A level plate under a vertical tube furnace carries a work tube's lower flange, and this post holds up one of its three corners. It stands in a 22 mm hole in a 5 mm steel deck; measured from the deck's top, the plate's underside is at 260 mm, the plate is 5 mm thick with a 17.5 mm hole for the post, and the furnace door swings across 410 mm up. The plate's other corners can be clamped at any height on two bright 25 mm posts, so this one must adjust to them; it may have to bear the flange's full 100 N, stands indoors in plain view, may reach 55 mm below the deck's top, and is needed 60 times a year.

Height setting decides this post, since 100 N is hardly a load: over the 13 mm neck, its thinnest section, it gives 0.8 N/mm². It is turned from the same 25 mm stainless 304 bar size as its neighbours, ground on the shank and passivated, so it needs no paint.

The foot is M20 and 48 mm long. A washer and thin nut above the deck, the deck, and a washer and full nut below take 3 + 10 + 5 + 3 + 18 = 39 mm; the other 9 mm are the thread's relief, its end chamfer and a little adjustment.

The upper shoulder is 240 mm above the deck. That leaves 20 mm under the plate for an M16 nut and washer, 17.8 mm together. The M16 stud is 64 mm long, so the plate can be raised about 19 mm with the top nut still fully engaged. The stud ends 304 mm above the deck, well under the door.

Each thread has a relief at its shoulder, where the threading tool runs out.

The model, in build123d:

```python
"""Short post. Its lower shoulder is z = 0, 16 mm above the deck's top."""

from build123d import *

POST_D = 25
POST_THREAD = 20
POST_FOOT = 48
STUD_D, STUD_L = 16, 64
SHORT_POST_L = 224
RELIEF, POST_LEAD, BAR_PLAY = {16: (13, 4), 20: (16.4, 5)}, 2, 0.04  # thread reliefs: diameter, width; end chamfers; ground off the bright bar


def turned(profile, mode=Mode.ADD):
    """A closed outline of (radius, z), revolved about z."""
    with BuildSketch(Plane.XZ) as section:
        Polygon(*profile, align=None)
    revolve(section.sketch, Axis.Z, mode=mode)


def post_end(d, length):
    """Outline from a post's shoulder at z = 0 to the tip of its end; a thread has a relief at the shoulder."""
    r, (neck, width) = (POST_D - BAR_PLAY) / 2, RELIEF.get(d, (d, 0))
    relief = [(neck / 2, width), (d / 2, width)] if width else []
    return [(r, -0.5), (r - 0.5, 0), (neck / 2, 0), *relief, (d / 2, length - POST_LEAD), (d / 2 - POST_LEAD, length), (0, length)]


def post(length, top_d, top_l):
    """Shoulder to shoulder from z = 0, with a threaded foot and a smaller end on top."""
    turned([*[(r, -z) for r, z in post_end(POST_THREAD, POST_FOOT)[::-1]], *[(r, length + z) for r, z in post_end(top_d, top_l)]])


with BuildPart() as p:
    post(SHORT_POST_L, STUD_D, STUD_L)

result = p.part
```
